This lid closes a mower's chassis tub and carries its control panel. Millimetres: x/y from centre line and axle, y rearward, z from the ground.

Tub rim, z 155, half outline: 112/−145, 112/−52, 140/−40, 140/40, 112/52, 112/170, 86/215, 86/340, 70/385, 28/410. A 4 mm foam cord runs 1.5 outside it. Threaded points: ±45/−157, ±124/−126, ±133/−56, ±133/56, ±124/130, ±98/238, ±98/325, ±66/401, 0/422. Pilot pins Ø5: ±124/92.

The panel's seat passes through y 168, z 205 and falls 6° rearward; six screws and a ribbon come up through it, all inside the panel's foam gasket. The stop key's two springs, 9 mm across, stand on the seat behind the gasket, at ±26/342. The main board, 190 wide and 1.6 thick, stands upright with its top edge at y −127, z 161. Four sensor boards lie 11 below the outer face, with their chips at −75/−50, 75/−60, −82/165 and 0/342. M8 charging socket: 0/−70, z 190.

It gets hosed down. We need 40,000 a year.

Everything here hangs on a flat, stiff rim, because the cord seals only where it stays squeezed. I mould the lid in PP-GF30 with a 4 mm wall and a flange that reaches 7 mm outside the tub's outline. All 17 threaded points are used, so no span exceeds 112 mm.

The dome slopes up from the nose to about z 212 and then follows the panel's 6° fall, which makes the panel's seat part of the roof. Three cross ribs, 2.4 mm thick, stand 10 mm under the wall to stiffen it.

Two ribs inside have notches 9 mm wide at the mouth, narrowing to 1.7. They gather the board's top edge as the lid comes down the pilots, and then hold it. The sensor boards screw to bosses underneath, so they read their magnets through solid plastic. The charging socket's recess is 1.2 deep and squeezes a 1.5 mm O-ring by 20%.

CAD program (CadQuery, mm):

```python
"""Lid."""

import math
import cadquery as cq

LARGE, MEDIUM, SMALL = (4.2, 3.3, 4.6, 8.6), (3.5, 2.8, 4.0, 7.2), (2.9, 2.3, 3.2, 6.0)
DRAFT = 1.0
PANEL = cq.Plane((0, 170, 220), (1, 0, 0), (0, math.sin(math.radians(6)), math.cos(math.radians(6))))
SHELL_MAGNETS = [(-75, -60, 199), (75, -60, 199), (-82, 165, 213)]  # for a collision, a raised nose and a raised tail
TUB = [(112, -145, 28), (112, -52, 13), (140, -40, 13), (140, 40, 13), (112, 52, 13), (112, 170, 24), (86, 215, 24), (86, 340, 40), (70, 385, 30), (28, 410, 22)]
RIM_Z = 155
TUB_WALL = 4.0
RIM_OUT = 7
LID_SCREWS = [(45, -157), (124, -126), (133, -56), (133, 56), (124, 130), (98, 238), (98, 325), (66, 401)]
LID_PILOT, PILOT_PIN, LID_NOTCH = (124, 92), (5, 16), (88, 10, 9)  # the notches over the main board: x, depth, mouth
LID_FRONT, LID_TOP, LID_DRAFT = [(-160, 164), (20, 209)], -15, 3
CHARGE_SOCKET, CHARGE_SEAT, CHARGE_SEAL = (0, -70, 190), 3.5, (8, 1.5)  # M8 panel socket, IEC 61076-2-104
MAIN_BOARD = (190, 70)
BOARD = 1.6
MAIN_BOARD_PLACE = cq.Plane((0, -128, 126), (-1, 0, 0), (0, 1, 0))
HALL_PITCH = 28
HALL_CHIP_Y, HALL_DEPTH, HALL_OFFSET = -3.5, 11, 10  # the boards lie this deep under the lid, and the collision sensor this far behind its magnet
LID_CLIPS = [(88, 100), (68, 228)]
CONSOLE_SCREWS = [(45, 14), (55, 80), (58, 142)]
STOP_Y = 175
STOP_SPRING_X = 26
STOP_SPRING = (0.7, 9, 7, 32)  # wire, outside, coils, free length
RIBBON_HOLE = (0, 131, 30, 16)
UP, DOWN = cq.Vector(0, 0, 1), cq.Vector(0, 0, -1)
XY, SIDE_VIEW = cq.Plane.named("XY"), cq.Plane.named("YZ")


def slope(degrees):
    return math.tan(math.radians(degrees))


def pairs(places):
    """Each place and its mirror image."""
    return [(side * p[0], *p[1:]) for p in places for side in (1, -1)]


def both(half):
    """A whole outline from its +x half."""
    return [*half, *((-p[0], *p[1:]) for p in reversed(half))]


def outline(corners, grow=0.0, plane=XY, height=0.0):
    """A wire from corners (x, y, radius), moved out all round by grow, at a height over the plane."""
    if sum(a[0] * b[1] - b[0] * a[1] for a, b in zip(corners, [*corners[1:], corners[0]])) < 0:
        corners = corners[::-1]
    points, runs = [cq.Vector(c[0], c[1], 0) for c in corners], []
    for k, corner in enumerate(corners):
        come, go = (points[k] - points[k - 1]).normalized(), (points[(k + 1) % len(points)] - points[k]).normalized()
        turn = math.atan2(come.cross(go).z, come.dot(go))
        out = (come + go).normalized().cross(UP)
        tip = points[k] + out * (grow / math.cos(turn / 2))
        r = corner[2] + math.copysign(1, turn) * grow if corner[2:] and corner[2] else 0
        leg = max(r, 0) * abs(math.tan(turn / 2))
        runs.append((tip - come * leg, tip - out * math.copysign(r / math.cos(turn / 2) - r, turn), tip + go * leg) if leg > 0.01 else (tip,))
    edges = []
    for run, following in zip(runs, [*runs[1:], runs[0]]):
        if run[1:]:
            edges.append(cq.Edge.makeThreePointArc(*run))
        edges.append(cq.Edge.makeLine(run[-1], following[0]))
    return cq.Wire.assembleEdges(edges).moved(cq.Location(plane) * cq.Location((0, 0, height)))


def oblong(width, length, radius, x=0.0, y=0.0):
    return [(x + i * width / 2, y + j * length / 2, radius) for i, j in ((1, -1), (1, 1), (-1, 1), (-1, -1))]


def prism(corners, start, end, grow=0.0, draft=0.0, plane=XY):
    """The outline drawn from start to end; a positive draft narrows it on the way."""
    if not draft:
        return cq.Solid.extrudeLinear(outline(corners, grow, plane, start), [], plane.zDir * (end - start))
    ends = ((start, grow), (end, grow - abs(end - start) * slope(draft)))
    return cq.Solid.makeLoft([outline(corners, g, plane, z) for z, g in ends], True)


def peg(at, d, length, way=UP, draft=DRAFT):
    """A round boss, pin or hole of diameter d at its start; a positive draft widens it on the way."""
    at = cq.Vector(at)
    if not draft:
        return cq.Solid.makeCylinder(d / 2, length, at, way)
    return cq.Solid.makeCone(d / 2, d / 2 + length * slope(draft), length, at, way)


def pilot(at, screw, depth, way=UP):
    return peg(at, screw[1], depth, way, -0.6)


def rib(start, end, root, tip, thick):
    """A drafted rib between two points of the plan, thick at its tip."""
    start, end = cq.Vector(*start), cq.Vector(*end)
    run = end - start
    plane = cq.Plane((start + end) * 0.5, run, UP)
    return prism(oblong(run.Length, thick, 0), tip, root, draft=-0.6, plane=plane)


def group(solids):
    """Several solids on one workplane."""
    return cq.Workplane("XY").newObject(solids)


def along(points, at):
    """The height of a polyline, level before its first point."""
    k = min(max(sum(p[0] <= at for p in points) - 1, 0), len(points) - 2)
    (a, u), (b, v) = points[k:k + 2]
    return u + (v - u) * max(at - a, 0) / (b - a)


def lid_screws():
    return [*pairs(LID_SCREWS), (0, TUB[-1][1] + 12)]


def lid_body(depth):
    """The lid's dome, or the room in it."""
    top = [PANEL.toWorldCoords((0, v, LID_TOP)) for v in (-70, 260)]
    ridge = [*((y, z, 0) for y, z in LID_FRONT), *((p.y, p.z, 0) for p in top), (top[1].y, 100, 0), (LID_FRONT[0][0], 100, 0)]
    dome = prism(both(TUB), RIM_Z - depth, RIM_Z + 62, -depth + depth * slope(LID_DRAFT), LID_DRAFT)
    return group([dome]).intersect(group([prism(ridge, -200, 200, -depth, plane=SIDE_VIEW)]))


def hall_places():
    """Sensor boards under the lid, parts downward: for a collision, the raised nose, the raised tail, and the stop key."""
    (x, y, _), *lifts = SHELL_MAGNETS
    chips = [(x, y + HALL_OFFSET), *(at[:2] for at in lifts), (0, PANEL.toWorldCoords((0, STOP_Y, LID_TOP)).y)]
    return [(x, y + HALL_CHIP_Y, lid_z(y + HALL_CHIP_Y) - HALL_DEPTH) for x, y in chips]


def lid_z(y):
    return along([*LID_FRONT, *((p.y, p.z) for p in (PANEL.toWorldCoords((0, v, LID_TOP)) for v in (-70, 260)))], y)


w = TUB_WALL
lid = (
    lid_body(0)
    .union(group([prism(both(TUB), RIM_Z, RIM_Z + w, RIM_OUT, DRAFT)]))
    .union(group([peg((x, y, RIM_Z), 14, w, draft=-DRAFT) for x, y in lid_screws() + pairs([LID_PILOT])]))
    .union(group([peg(CHARGE_SOCKET, 27, 10, DOWN)]))
    .union(group([peg(PANEL.toWorldCoords((s * STOP_SPRING_X, STOP_Y, LID_TOP - 1)), STOP_SPRING[1] - 2, 5, PANEL.zDir, -9) for s in (1, -1)]))
)

sensors = [(x + s * HALL_PITCH / 2, y, z) for x, y, z in hall_places() for s in (1, -1)]
room = (
    lid_body(w)
    .cut(group([peg(p, SMALL[3], 40) for p in sensors]))
    .union(group([pilot(p, SMALL, HALL_DEPTH - 2.5) for p in sensors]))
    # Three ribs stiffen the top, and pairs of posts take the lid's leads
    .cut(group([rib((-150, y), (150, y), lid_z(y) + 5, lid_z(y) - 14, 2.4) for y in (-25, 25, 275)]))
    .cut(group([prism(oblong(2.4, 10, 0, x + s * 5.5, y), lid_z(y) - 16, lid_z(y), draft=-DRAFT) for x, y in pairs(LID_CLIPS) for s in (1, -1)]))
)
lid = lid.cut(room)

# Two ribs with a flared notch gather the main board's top edge and hold it
(notch_x, deep, mouth), board_top = LID_NOTCH, MAIN_BOARD_PLACE.origin.z + MAIN_BOARD[1] / 2 + 0.2
board_y = MAIN_BOARD_PLACE.origin.y + BOARD / 2
notch = [(board_y + across, board_top - down) for across, down in both([(BOARD / 2 + 0.05, 0), (BOARD / 2 + 0.2, 3), (mouth / 2, deep)])]
for x in (notch_x, -notch_x):
    holder = group([rib((x, board_y - 7), (x, board_y + 7), lid_z(board_y) - w / 2, board_top - deep, 2.6)])
    lid = lid.union(holder.cut(group([prism(notch, x - 2, x + 2, plane=SIDE_VIEW)])))

x, v, width, length = RIBBON_HOLE
at = PANEL.toWorldCoords((x, v, LID_TOP))
holes = [prism(oblong(width, length, 4, at.x, at.y), at.z - 8, at.z + 3, draft=-DRAFT)]
bore, cord = CHARGE_SEAL
holes += [peg(CHARGE_SOCKET, bore + 0.3, CHARGE_SEAT, DOWN, 0), peg(CHARGE_SOCKET, bore + 2.5 * cord, 0.8 * cord, DOWN, 0), peg(cq.Vector(CHARGE_SOCKET) - UP * CHARGE_SEAT, 20, 10, DOWN)]
holes += [peg((x, y, RIM_Z), LARGE[2], w, draft=DRAFT) for x, y in lid_screws()] + [peg((x, y, RIM_Z), PILOT_PIN[0] + 0.6, w, draft=DRAFT) for x, y in pairs([LID_PILOT])]
holes += [peg(PANEL.toWorldCoords((x, v, LID_TOP - w / 2)) - UP * 3.5, MEDIUM[2] + 0.4, 7) for x, v in pairs(CONSOLE_SCREWS)]

result = lid.cut(group(holes))
```
